The drone's tail cone is split at the centre plane; design the right half. x is outward from that plane, y aft from the spinner's tip, z from the thrust line.

In front it meets a plastic ring at y 891: half width 55.9, z -34 to 63. The ring is a cup, open aft, with a 1.2 mm rim and a 1.6 mm web whose front face, at y 885, is the tail's joint; the cone reaches into it. It should end before y 1200. A 7.9 mm carbon tube with a 1 mm wall lies at x 18, z 21, from the ring to y 1070.

The tailplane's root rib, y 1003 to 1182 and 19 thick at z 12, sits in its side down to x 32.5. A latch's push button stands on the rib at y 1052, from x 37 to 43 and up to z 28, and needs room for a fingertip; a 10 x 4 mm connector for the servo's lead sits in the rib at y 1073, z 12. A 5.9 mm joiner crosses at y 1096, z 12, and 3 mm pins reach in to x 27 at y 1022, z 14 and y 1130, z 12. The fin, 21 thick, stands on top from y 938 to 1113 at z 36, where it is cut off for the rudder from a section that runs to y 1157; its 5 mm rod at y 1068 goes down to z 10. Pegs of 5.5 x 4 mm on the left half sit at y 909, z 50 and y 1160, z 16.

Both tailplanes together load it with 24 N at y 1048. Servo leads pass through. 1,000 a year.

At the ring the tail's load gives 24 x 163 = 3.9 N m. The two tubes take it at about 60 MPa each, so the cone only has to hold them and keep its shape. Fused bead foam does that at little mass, and the split at the centre plane lets each half leave its mould.

The walls are 6 mm. Foam frames at y 903, 984 and 1058 brace the shell and grip the tube in a round-bottomed groove, open toward the centre plane, so the tube is laid in from there.

A shaped recess in the side seats the tailplane's rib, with holes behind it for joiner and pins. On top, a socket takes half of the fin's root, and a hollow blend leads up to it. The blend ends in a flat land that beads can fill.

A passage, 12 mm wide in the first two frames and 24 in the third, carries the leads. Two sockets of 5.6 mm, 4.5 deep, fit the other half's pegs.

CAD program (CadQuery, mm):

```python
"""Right cone half. It is built with x outward, as in the brief, and mirrored at the end, so the solid lies at negative x."""

import math
import cadquery as cq

DRAFT, FINE_DRAFT, SHUT_OFF = 2, 1, 4  # of the foam; of slots in it and of the plastic mouldings; where mould halves meet
GLUE = 0.1
RING_Y, TAIL_RING_W = 885, 6  # the tail's joint
CONE_ROWS = [
    (RING_Y + TAIL_RING_W, 55.9, -34.2, 63.1, 15, 2.8, 2.8),
    (1000, 44, -20, 55, 14, 2.8, 2.8),
    (1120, 37, -7, 43, 13, 2.8, 3),
    (1165, 35, -2, 35, 12, 2.8, 3),
    (1183, 34, 2, 26, 12, 2.8, 3),
    (1190, 28, 6, 19, 12, 2.8, 3),
]
CONE_WALL = 6
BULKHEAD_T = 12
CONE_FRAMES = (903, 984, 1058)
PASSAGE_X = 12  # half the way for cables through the frames
CONE_KEYS = [(909, 50), (1160, 16)]
KEY_D, KEY_H = 5.5, 4
RIB_W = 12.5
RIB_WEB, RIB_RIM = 1.6, 1.2
TRAILING = 3  # thickness of the trailing edges
TAIL_Z, TAIL_X = 12, 45  # the tailplane's height, and its joint
TAIL_FOIL = [(100, 0), (85, 33), (70, 60), (55, 83), (42, 96), (30, 100), (20, 96), (10, 78), (4, 54), (1, 28)]  # per cent of the chord and of the thickness
TAIL_ROOT = (1003, 1182, 19)
FIN_ROWS = [(36, 938, 1157, 21), (255, 1015, 1152, 16)]
FIN_BLEND_ROWS = [(932, 1, 58, 8, 55), (952, 7.5, 63, 22, 54), (980, 12, 62, 29, 50), (1010, 13, 60, 30, 46), (1050, 12, 56, 28, 42), (1090, 9.7, 49, 23, 39), (1118, 5, 41, 13, 37)]
JOINER_Y = 1096
JOINER_D = 6
TAIL_RODS = [(1022, 2), (1130, 0)]
TAIL_ROD_D = 3
TAIL_LATCH, TAIL_PLUG_Y = (1052, 1.4), 1073
GATE_YS = {"tailplane": 1057}  # where the ribs are gated, on their undersides
FIN_ROD_Y = 1068
FIN_ROD_D = 5
FIN_ROD_Z = (10, 230)
STIFFENER, STIFFENER_D, STIFFENER_Y = (18, 21), 8, (794, 1070)  # x and z of the tubes that carry the tail
RING_LATCH = (48.3, 15)
HOOK_W = 6
HOOK_BARB = 1.4
HOOK_BUTTON = 15
HOOK_CLEAR = 0.6
HOOK_RAMP, HOOK_LAND, HOOK_TIP = 25, 0.5, 1  # degrees; the barb's top; how far the ramp starts under the window's edge
HOOK_REACH = RIB_WEB + HOOK_CLEAR + HOOK_LAND + (HOOK_BARB + HOOK_TIP) / math.tan(math.radians(HOOK_RAMP))
KEEPER_X = -RIB_WEB - HOOK_W - 0.3
SMALL_PLUG = (10, 4)


class Control:
    """A control surface in its wing's, tailplane's or fin's plane; the horn is on the underside."""

    def __init__(self, start, end, slope, horn, servo_z):
        self.start = start  # the hinge line's ends
        self.end = end
        self.slope = slope  # of the top behind it
        self.horn = horn  # x
        self.servo_z = servo_z


CONTROLS = {"rudder": Control((47, 1115, 0.4), (262, 1122, 0), 5.5, 120, -1.5)}
HORN_BALL = (7.3, -17)
HORN_FACE = 1.26
LINK_L = 76
SERVO = (29, 13, 26)
SERVO_ARM = 15
TAILPLANE = cq.Location((0, 0, TAIL_Z))
FIN = cq.Location(cq.Plane(origin=(0, 0, 0), xDir=(0, 0, 1), normal=(-1, 0, 0)))  # its mirror image is the fin's plane


def tan(degrees):
    return math.tan(math.radians(degrees))


def rect(u0, u1, v0, v1):
    return [(u0, v0), (u1, v0), (u1, v1), (u0, v1)]


def centred(size, u=0, v=0):
    return rect(u - size[0] / 2, u + size[0] / 2, v - size[1] / 2, v + size[1] / 2)


def running(lengths):
    """The running total of some lengths, from 0."""
    totals = [0]
    for length in lengths:
        totals.append(totals[-1] + length)
    return totals


def shrunk(points, by):
    """An outline moved inward."""
    corners = [cq.Vector(*p) for p in points]
    turn = math.copysign(1, sum(a.cross(b).z for a, b in zip(corners, corners[1:] + corners[:1])))
    inward = [cq.Vector(0, 0, turn).cross(b - a).normalized() for a, b in zip(corners, corners[1:] + corners[:1])]
    moved = [p + (m + n) * (by / (1 + m.dot(n))) for p, m, n in zip(corners, inward[-1:] + inward, inward)]
    return [(p.x, p.y) for p in moved]


def wedge(points, wide, narrow, draft=DRAFT, true=None, r=0):
    """An outline in y and z drawn out with draft from one x to another. It has its size at the narrow end, or at "true"."""
    wires, true = [], narrow if true is None else true
    for level in (wide, narrow):
        by = (level - true) * math.copysign(tan(draft), narrow - wide)
        wire = cq.Wire.makePolygon([cq.Vector(level, u, v) for u, v in shrunk(points, by)], close=True)
        wires.append(wire.fillet2D(max(r - by, 0.3), wire.Vertices()) if r else wire)
    return cq.Solid.makeLoft(wires, True)


def pin(d, wide, narrow, at=(0, 0), draft=DRAFT, true=None):
    """A round wedge."""
    true, sense = narrow if true is None else true, math.copysign(1, narrow - wide)
    radii = [d / 2 + (true - level) * sense * tan(draft) for level in (wide, narrow)]
    return cq.Solid.makeCone(*radii, abs(narrow - wide), cq.Vector(wide, *at), cq.Vector(sense, 0, 0))


def groove(d, start, end, mouth, reach=40):
    """A round-bottomed groove for a tube from start to end, open toward mouth."""
    way = cq.Vector(*end) - cq.Vector(*start)
    foot = (d / 2 * math.sin(math.radians(-DRAFT)), d / 2 * math.cos(math.radians(DRAFT)))
    edge = foot[1] + (reach - foot[0]) * tan(DRAFT)
    return (
        cq.Workplane(cq.Plane(start, mouth, way))
        .moveTo(foot[0], -foot[1])
        .lineTo(reach, -edge)
        .lineTo(reach, edge)
        .lineTo(*foot)
        .threePointArc((-d / 2, 0), (foot[0], -foot[1]))
        .close()
        .extrude(way.Length)
    )


def between(rows, count):
    """Rows at even steps, on curves that pass through the given ones and never overshoot them."""
    steps = [math.hypot(b[0] - a[0], max(abs(v - u) for u, v in zip(a[1:4], b[1:4]))) for a, b in zip(rows, rows[1:])]
    rates = [[(v - u) / h for u, v in zip(a, b)] for a, b, h in zip(rows, rows[1:], steps)]
    slopes = [rates[0], *([2 * p * q / (p + q) if p * q > 0 else 0 for p, q in zip(a, b)] for a, b in zip(rates, rates[1:])), rates[-1]]
    out = []
    for i in range(count):
        s, k = i * sum(steps) / (count - 1), 0
        while k < len(steps) - 1 and s > steps[k]:
            s, k = s - steps[k], k + 1
        t, h = s / steps[k], steps[k]
        out.append([(1 + 2 * t) * (1 - t) ** 2 * a + t * (1 - t) ** 2 * h * p + t * t * (3 - 2 * t) * b + t * t * (t - 1) * h * q for a, b, p, q in zip(rows[k], rows[k + 1], slopes[k], slopes[k + 1])])
    return out


def body_section(row, wall=0, y=None):
    """The left half of a section of the body, less a wall. It leans away from both seams by the draft."""
    y, (half, bottom, top, mid, above, below) = row[0] if y is None else y, row[1:]
    fine = []
    for k in range(401):
        t = k * math.pi / 400
        reach, power = (top - wall - mid, above) if k <= 200 else (mid - bottom - wall, below)
        x = (half - wall) * abs(math.sin(t)) ** (2 / power) if 0 < k < 400 else 0
        fine.append(cq.Vector(x, y, mid + (reach - x * tan(FINE_DRAFT)) * math.copysign(abs(math.cos(t)) ** (2 / power), math.cos(t))))
    run = running((b - a).Length for a, b in zip(fine, fine[1:]))
    points = [fine[0]]
    for k in range(1, 14):
        s = run[-1] * k / 14
        i = sum(r <= s for r in run) - 1
        points.append(fine[i] + (fine[i + 1] - fine[i]) * ((s - run[i]) / (run[i + 1] - run[i])))
    points.append(fine[-1])
    ends = [cq.Vector(sense, 0, -tan(DRAFT)).normalized() * (run[-1] / 14) for sense in (1, -1)]
    left = cq.Edge.makeSpline(points, tangents=ends, parameters=list(range(15)), scale=False)
    return cq.Wire.assembleEdges([left, cq.Edge.makeLine(points[-1], points[0])])


def hull(wall=0):
    """The cone as one solid."""
    rows = [row for row in CONE_ROWS if row[3] - row[2] > 5 * wall]
    return cq.Solid.makeLoft([body_section(row, wall) for row in between(rows, 24)])


def foil(x, points, stations, wall=0):
    """A section across x through points from the trailing edge over the nose, less a wall."""
    points = [cq.Vector(x, *p) for p in points]
    along = [(points[k + 1] - p).normalized() + (p - points[k - 1]).normalized() if 0 < k < len(points) - 1 else cq.Vector(0, 1 if k else -1, 0) for k, p in enumerate(points)]
    points = [p + cq.Vector(1, 0, 0).cross(t).normalized() * wall for p, t in zip(points, along)]
    back = cq.Vector(0, -wall, 0)
    points[0] += back
    points[-1] += back
    return cq.Wire.assembleEdges([cq.Edge.makeSpline(points, parameters=stations), cq.Edge.makeLine(points[-1], points[0])])


def stations(shape):
    return running(math.dist(p, q) ** 0.5 for p, q in zip(shape, shape[1:]))


def tail_section(x, le=TAIL_ROOT[0], te=TAIL_ROOT[1], thick=TAIL_ROOT[2], wall=0):
    half = [(le + (te - le) * a / 100, (thick * h / 100 + TRAILING * max(a - 30, 0) / 70 * (1 - h / 100)) / 2) for a, h in TAIL_FOIL]
    shape = [(a, h / 20) for a, h in TAIL_FOIL] + [(0, 0)] + [(a, -h / 20) for a, h in TAIL_FOIL[::-1]]
    return foil(x, half + [(le, 0)] + [(y, -z) for y, z in half[::-1]], stations(shape), wall)


def blend_section(y, crest_x, crest_z, foot_x, foot_z):
    crest, foot = cq.Vector(crest_x, y, crest_z), cq.Vector(foot_x, y, foot_z)
    hollow = (crest + foot) * 0.42 + cq.Vector(crest_x, y, foot_z) * 0.16
    corners = [foot, cq.Vector(0, y, foot_z - 2), cq.Vector(0, y, crest_z + crest_x * tan(2 * DRAFT)), crest]
    return cq.Wire.assembleEdges([cq.Edge.makeSpline([crest, hollow, foot], parameters=[0, 1, 2]), *(cq.Edge.makeLine(a, b) for a, b in zip(corners, corners[1:]))])


def servo_place(which):
    """The face of the servo's arm, on its axis: x aft, y toward the top, z along the hinge line."""
    control = CONTROLS[which]
    start, end = cq.Vector(*control.start), cq.Vector(*control.end)
    along = (end - start).normalized()
    origin = start + (end - start) * ((control.horn - start.x) / (end.x - start.x))
    level = cq.Location(cq.Plane(origin, along, along.cross(cq.Vector(0, 0, 1).cross(along))))
    tilt = cq.Location((0, 0, 0), (1, 0, 0), -control.slope)
    _, ball_y, ball_z = (tilt * cq.Location((0, *HORN_BALL))).toTuple()[0]
    z = control.servo_z - origin.z
    y = ball_y - math.sqrt(LINK_L**2 - (z - SERVO_ARM - ball_z) ** 2)
    return level * cq.Location(cq.Plane((HORN_FACE, y, z), (0, 1, 0), (1, 0, 0)))


stub_x, (first, second, third) = TAIL_X - RIB_W, CONE_FRAMES

skin = (
    cq.Workplane(obj=hull())
    .union(cq.Solid.makeLoft([blend_section(*row) for row in between(FIN_BLEND_ROWS, 14)]))
    .union(cq.Solid.makeLoft([body_section(CONE_ROWS[0], RIB_RIM + 0.3, y=y) for y in (RING_Y + RIB_WEB + GLUE, RING_Y + TAIL_RING_W + 1)], True))  # spigot for the ring
)

fin_y, fin_z = FIN_ROWS[0][1] - 8, FIN_ROWS[0][0] - 6
inside = (
    cq.Workplane(obj=wedge([(first + BULKHEAD_T, -60), (second, -60), (second, fin_z), (fin_y, fin_z), (fin_y, 80), (first + BULKHEAD_T, 80)], -1, 70, true=0))
    .union(wedge(rect(second + BULKHEAD_T, third, -60, fin_z), -1, stub_x - CONE_WALL, true=0))
    .union(wedge(rect(TAIL_PLUG_Y + 2, 1145, -60, fin_z), -1, stub_x - CONE_WALL, true=0))
    .intersect(cq.Workplane(obj=hull(CONE_WALL)))
)
mouth = cq.Solid.makeLoft([body_section(CONE_ROWS[0], CONE_WALL + 1, y=y) for y in (RING_Y - 1, first)], True)

root = tail_section(FIN_ROWS[0][0] - GLUE / 2, *FIN_ROWS[0][1:], wall=-GLUE / 2)
socket = cq.Solid.makeLoft([root, tail_section(*FIN_ROWS[1], wall=-GLUE / 2)], True).moved(FIN)
socket = cq.Workplane(obj=socket).intersect(cq.Workplane(obj=wedge(rect(900, CONTROLS["rudder"].start[1] - 0.5, 20, 80), -1, 20, true=5)))
fin_rod = cq.Workplane("XY", origin=(0, FIN_ROD_Y, FIN_ROD_Z[0] - 0.5)).circle((FIN_ROD_D + GLUE) / 2).extrude(50 - FIN_ROD_Z[0] + 0.5)
lead_y = (servo_place("rudder") * cq.Location((-SERVO[0] / 2, 0, 0))).toTuple()[0][1]

rooms = [
    inside,
    mouth,
    wedge(rect(RING_Y, third - 5, -8, 12), -1, PASSAGE_X),
    wedge(rect(RING_Y, RING_Y + HOOK_REACH + 2, RING_LATCH[1] - 4, RING_LATCH[1] + 4), 40, RING_LATCH[0] + HOOK_BARB + 1, SHUT_OFF),  # room for the barb of the hook that locks the tail: only the left half meets it, but both halves share this form
    wedge(rect(third - 10, TAIL_PLUG_Y + 10, -2, 8.5), -1, PASSAGE_X + 12),
    groove(STIFFENER_D, (STIFFENER[0], RING_Y, STIFFENER[1]), (STIFFENER[0], STIFFENER_Y[1] + 1, STIFFENER[1]), (-1, 0, 0), 19),
    socket,
    fin_rod,
    wedge(rect(lead_y - 4, lead_y + 4, 20, 45), -1, 8),
    wedge(centred((SMALL_PLUG[0] + 2, 9), TAIL_PLUG_Y), -1, TAIL_X, FINE_DRAFT).moved(TAILPLANE),
    pin(JOINER_D, 10, TAIL_X, (JOINER_Y, 0), 0.6, true=stub_x).moved(TAILPLANE),
    *(pin(TAIL_ROD_D + GLUE, 10, TAIL_X, at, 0.6, true=stub_x).moved(TAILPLANE) for at in TAIL_RODS),
]

seat = cq.Solid.makeLoft([tail_section(TAIL_X + 5, wall=-GLUE - (RIB_W + 5) * tan(FINE_DRAFT)), tail_section(stub_x, wall=-GLUE)], True).moved(TAILPLANE)
button = wedge(centred((12, 16), TAIL_LATCH[0], HOOK_BUTTON), TAIL_X + 5, TAIL_X + KEEPER_X - 1, r=3).moved(TAILPLANE)
gate = wedge(centred((7, 2), GATE_YS["tailplane"], -TAIL_ROOT[2] / 2), TAIL_X + 5, stub_x + 0.2).moved(TAILPLANE)  # room for the rib's gate mark

sockets = [pin(KEY_D + GLUE, -1, KEY_H + 0.5, at, true=0) for at in CONE_KEYS]

half = skin
for hollow in [*rooms, seat, button, gate, *sockets]:
    half = half.cut(hollow, clean=False)

result = half.mirror("YZ")
```
